Please design the rear half of a robot's round base cover, 200 a year. Datum: the robot's axis and the floor.

- It meets a front half of radius 250 on the plane through the axle.
- Below is a bumper, top at 33.5; above, a top plate of radius 210, top at 219.
- M4 threads at radius 246: 57° either side of the rear, 107 and 191 high; and 16°, 42° and 87° either side, 46 high.
- A light strip, 11 high and 4.2 deep, its inner 2.2 only 8 high, lies flush round it, centred 71.7 high, its lead 84° to the right seen from behind.
- A sensor tube of 24 sits on each seam, 186 high.
- A switch plate, 132 x 76, with M3 threads at (±22, ±28), is centred 150 high, face 232 from the axis. From its centre, controls need openings of 26 (46 left), 26 (19 up), 20 (18 down) and 28 (46 right). They stand out up to 16 and must stay inside radius 250.

Expect kicks and wet mops.

A cover this size at 200 a year suits vacuum forming, here in ABS with a 4 mm wall. As a half shell it leaves its tool sideways; the light groove would lock a full ring pulled upward. The groove's flanks have 0.7 mm of draft and its root 2 mm radii.

The switches get a flat seat 236 from the axis, 14 mm deep at the middle. With the wall's 4 mm its back lies on the switch plate, and the longest control ends at 248, inside the cover's curve. The recess has 45° walls, so the sheet can follow it without thinning much.

The top edge turns in over a 3 mm shoulder to radius 211, 1 mm round the top plate. Ten countersunk screws hold the shell: four higher up and six along the skirt, where feet hit it. Each sensor hole is cut half in this shell. Four small countersunk holes take the switch plate's screws.

CAD program (FreeCAD, mm):

```python
"""Rear shell."""

import math

import FreeCAD as App
import Part
from FreeCAD import Vector

CLEAR = {3: 3.4, 3.5: 4, 4: 4.5, 5: 5.5, 6: 6.6, 10: 10.5}
SINK = 2.24  # head of an ISO 10642 screw over its thread


def both(*points):
    """Each point and its twin across the middle plane."""
    return [(s * p[0], *p[1:]) for p in points for s in (1, -1)]


def corners(x, y):
    return both((x, -y), (x, y))


BASE_R, SHELL_WALL, SEAM = 250, 4, 0.2
SHELL_Z, SHOULDER_Z, SHOULDER_R, BASE_TOP, OPENING_R = 33.8, 216, 3, 222, 211  # the shells pass over the rub rail
RING_H = 11
LOWER_RING_Z = 66.2
GROOVE_R = 245.8
GROOVE_PLAY = 0.15
GROOVE_DRAFT = 0.7
GROOVE_ROOT = 2
LED_FEED = 84
LED_HOLE = 5
SHELL_SCREW_Z = (107, 191)
SHELL_SINK = 10
SKIRT_SCREW_Z, REAR_SKIRT = 46, (16, 42, 87)
SONAR_Z, SONAR_BEARINGS, SONAR_HOLE = 186, (90, -90), 24
RECESS_R, RECESS_Z, RECESS_W, RECESS_H, RECESS_CORNER, RECESS_EDGE = 236, 150, 132, 76, 12, 8  # rear switch recess
RECESS_HOLES = {"main": (-46, 0, 26), "charge": (0, 19, 26), "hand": (0, -18, 20), "usb": (46, 0, 28)}
SWITCH_PANEL_SCREWS = corners(22, 28)
RIB_BEARING = 57


def radial(bearing, r, z):
    """A place on an upright cylinder: its z points outward and its y up."""
    turn = App.Placement(Vector(0, 0, 0), App.Rotation(Vector(0, 0, 1), bearing))
    return turn * App.Placement(Vector(0, -r, z), App.Rotation(Vector(1, 0, 0), 90))


def outline(*profile, y=0):
    """A closed wire through (x, z) corners; a third number rounds that corner."""
    points = [Vector(p[0], y, p[1]) for p in profile]
    bends = []
    for i, p in enumerate(profile):
        corner = points[i]
        if len(p) < 3:
            bends.append((corner, None, corner))
            continue
        radius = p[2]
        before = (points[i - 1] - corner).normalize()
        after = (points[(i + 1) % len(points)] - corner).normalize()
        half = before.getAngle(after) / 2
        reach = radius / math.tan(half)
        middle = corner + (before + after).normalize() * (radius / math.sin(half) - radius)
        bends.append((corner + before * reach, middle, corner + after * reach))
    edges = []
    for i, (start, middle, end) in enumerate(bends):
        edges.append(Part.LineSegment(bends[i - 1][2], start).toShape())
        if middle is not None:
            edges.append(Part.Arc(start, middle, end).toShape())
    return Part.Wire(edges)


def turned(*profile):
    """A solid of revolution from (radius, height) corners; a third number rounds that corner."""
    return Part.Face(outline(*profile)).revolve(Vector(0, 0, 0), Vector(0, 0, 1), 360)


def sunk(d, depth, mouth=None):
    """A countersunk clearance hole below z = 0."""
    r, top = CLEAR[d] / 2, (mouth or SINK * d) / 2
    return turned((0, 1), (top + 1, 1), (r, r - top), (r, -depth), (0, -depth))


def drill(d, length):
    """A round cutter, centred on its place."""
    return Part.makeCylinder(d / 2, length, Vector(0, 0, -length / 2))


def placed(tool, places):
    return [tool.transformed(place.toMatrix()) for place in places]


SHOULDER_SLOPE = (BASE_TOP - SHOULDER_Z) / (BASE_R - OPENING_R)
RUN_OUT, GROOVE_GAIN = 8, 0.15  # the sheet stays thicker over the groove, where it meets the tool first


def base_body():
    """The base's outer body, around the opening."""
    low, high = LOWER_RING_Z - GROOVE_PLAY, LOWER_RING_Z + RING_H + GROOVE_PLAY
    return turned((OPENING_R, SHELL_Z), (BASE_R, SHELL_Z), (BASE_R, low - GROOVE_DRAFT),
                  (GROOVE_R, low, GROOVE_ROOT), (GROOVE_R, high, GROOVE_ROOT),
                  (BASE_R, high + GROOVE_DRAFT), (BASE_R, SHOULDER_Z, SHOULDER_R), (OPENING_R, BASE_TOP))


def base_room():
    """The room inside the base's wall. It runs out past the trim lines."""
    r, inner = BASE_R - SHELL_WALL, OPENING_R - RUN_OUT
    drop = SHELL_WALL * math.hypot(1, SHOULDER_SLOPE)
    room = turned((inner, SHELL_Z - RUN_OUT), (r, SHELL_Z - RUN_OUT),
                  (r, SHOULDER_Z + SHELL_WALL * SHOULDER_SLOPE - drop),
                  (inner, BASE_TOP + RUN_OUT * SHOULDER_SLOPE - drop))

    # the wall behind the groove
    root = GROOVE_R - GROOVE_GAIN
    shift = SHELL_WALL * math.tan(math.atan2(BASE_R - root, GROOVE_DRAFT) / 2)
    low = LOWER_RING_Z - GROOVE_PLAY - GROOVE_GAIN - shift
    high = LOWER_RING_Z + RING_H + GROOVE_PLAY + GROOVE_GAIN + shift
    back, bend = root - SHELL_WALL, GROOVE_ROOT + SHELL_WALL
    flare = GROOVE_DRAFT * (BASE_R - back) / (BASE_R - root)
    return room.cut(turned((BASE_R, low - flare), (back, low, bend), (back, high, bend), (BASE_R, high + flare)))


def recess_body(inset):
    """The flat seat of the switches, with walls at 45 degrees."""
    sections = []
    for y in (RECESS_R - inset, BASE_R + 10):
        grow = y - RECESS_R + inset * math.sqrt(2)
        x, z, radius = RECESS_W / 2 + grow, RECESS_H / 2 + grow, RECESS_CORNER + grow
        sections.append(outline((-x, RECESS_Z - z, radius), (x, RECESS_Z - z, radius),
                                (x, RECESS_Z + z, radius), (-x, RECESS_Z + z, radius), y=-y))
    recess = Part.makeLoft(sections, True, False)
    floor = [e for e in recess.Edges if abs(e.CenterOfMass.y + RECESS_R - inset) < 0.01]
    return recess.makeFillet(RECESS_EDGE + inset, floor)


def recess_place(x, y):
    return radial(0, RECESS_R, RECESS_Z) * App.Placement(Vector(x, y, 0), App.Rotation())


RECESS_SCREWS = [recess_place(*at) for at in SWITCH_PANEL_SCREWS]


def shell_screws(skirt):
    return [(s * RIB_BEARING, z) for z in SHELL_SCREW_Z for s in (1, -1)] + [(s * b, SKIRT_SCREW_Z) for b in skirt for s in (1, -1)]


def shell_holes():
    """Radial holes of the half shell: bearing, height, diameter."""
    return [(b, SONAR_Z, SONAR_HOLE) for b in SONAR_BEARINGS] + [(LED_FEED, LOWER_RING_Z + RING_H / 2, LED_HOLE)]


def make_rear_shell():
    room = base_room().cut(recess_body(SHELL_WALL))
    half = base_body().cut(recess_body(0)).cut(room)
    half = half.common(Part.makeBox(3 * BASE_R, 2 * BASE_R, 2 * BASE_R, Vector(-1.5 * BASE_R, -SEAM - 2 * BASE_R, 0)))

    tools = placed(sunk(4, 2 * SHELL_WALL, SHELL_SINK), [radial(b, BASE_R, z) for b, z in shell_screws(REAR_SKIRT)])
    for bearing, z, d in shell_holes():
        tools += placed(drill(d, 24), [radial(bearing, BASE_R, z)])
    for x, z, d in RECESS_HOLES.values():
        tools += placed(drill(d, 12), [recess_place(x, z)])
    tools += placed(sunk(3, 2 * SHELL_WALL), RECESS_SCREWS)
    return half.cut(tools).removeSplitter()


result = make_rear_shell()
Part.show(result)
```
